- A short aluminium track rail continues a solar module's frame at each of the four corners of a row. This part holds the rail to the module, which may not be drilled.
- Datum: the module's corner; lengths along the row, depths inward from the outer edge.
- Rail and module have their undersides in one plane. The rail is 40 mm wide, starts 5 mm from the module and is welded to this part.
- The module's bottom flange is 30 mm wide and 2 mm thick. A separate clamp bar squeezes it from above, drawn down by two M6 screws 125 mm apart and 36 mm in.
- Worst bending moment at the module's edge: 45 N m, when wind lifts the robot on the rail.
- A hook on the robot passes 25 mm below, reaching 25 mm in. Stay within 10 mm of the underside there.
- Outdoors. 1,200 a year, for left and right corners alike.

This is a splice plate that must stay thin at the outer edge, where the hook passes, and be stiff across a 5 mm gap. An angle does both: a 60 mm flat of 4 mm sheet, with a leg 30 mm deep along the inner edge, well beyond the hook.

The leg carries the moment. The angle's section modulus is about 960 mm³, so 45 N m gives 47 MPa. The flat alone has 160 mm³ and would see 281 MPa, more than 5052 can bear.

It is 300 mm long: 95 mm lie under the rail for the weld, 5 mm bridge the gap, and 200 mm lie under the module for the clamp. Three 6.6 mm holes at a pitch of 125 mm are symmetrical about the middle, so whichever way the shoe is turned, two of them lie under the module. One part then fits all four corners. It is laser cut with a single fold, and left bare because it is welded.

The part in CadQuery (millimetres):

```python
"""Rail shoe. An angle, welded under a rail and clamped under the module's frame; with three holes it serves all four corners.

x = 0 is the middle of its length, which lies under the module, 50 mm from the module's corner. y runs inward from the outer edge, and z = 0 is the face that meets rail and module.
"""

import cadquery as cq

CLEAR = {3: 3.4, 4: 4.5, 5: 5.5, 6: 6.6, 8: 8.5}
SHOE = (300, 60, 30)
SHOE_T = 4
SHOE_PITCH = 125
SHOE_SCREW_Y = 36

length, wide, deep = SHOE

# Section of the bent sheet in (y, z); the inside radius is SHOE_T
shoe = (
    cq.Workplane("YZ")
    .moveTo(0, 0)
    .lineTo(wide - 2 * SHOE_T, 0)
    .tangentArcPoint((2 * SHOE_T, -2 * SHOE_T), relative=True)
    .lineTo(wide, -deep)
    .lineTo(wide - SHOE_T, -deep)
    .lineTo(wide - SHOE_T, -2 * SHOE_T)
    .tangentArcPoint((-SHOE_T, SHOE_T), relative=True)
    .lineTo(0, -SHOE_T)
    .close()
    .extrude(length / 2, both=True)
)

# Screw holes
holes = (
    cq.Workplane("XY")
    .pushPoints([(k * SHOE_PITCH, SHOE_SCREW_Y) for k in (-1, 0, 1)])
    .circle(CLEAR[6] / 2)
    .extrude(-SHOE_T)
)

result = shoe.cut(holes)
```
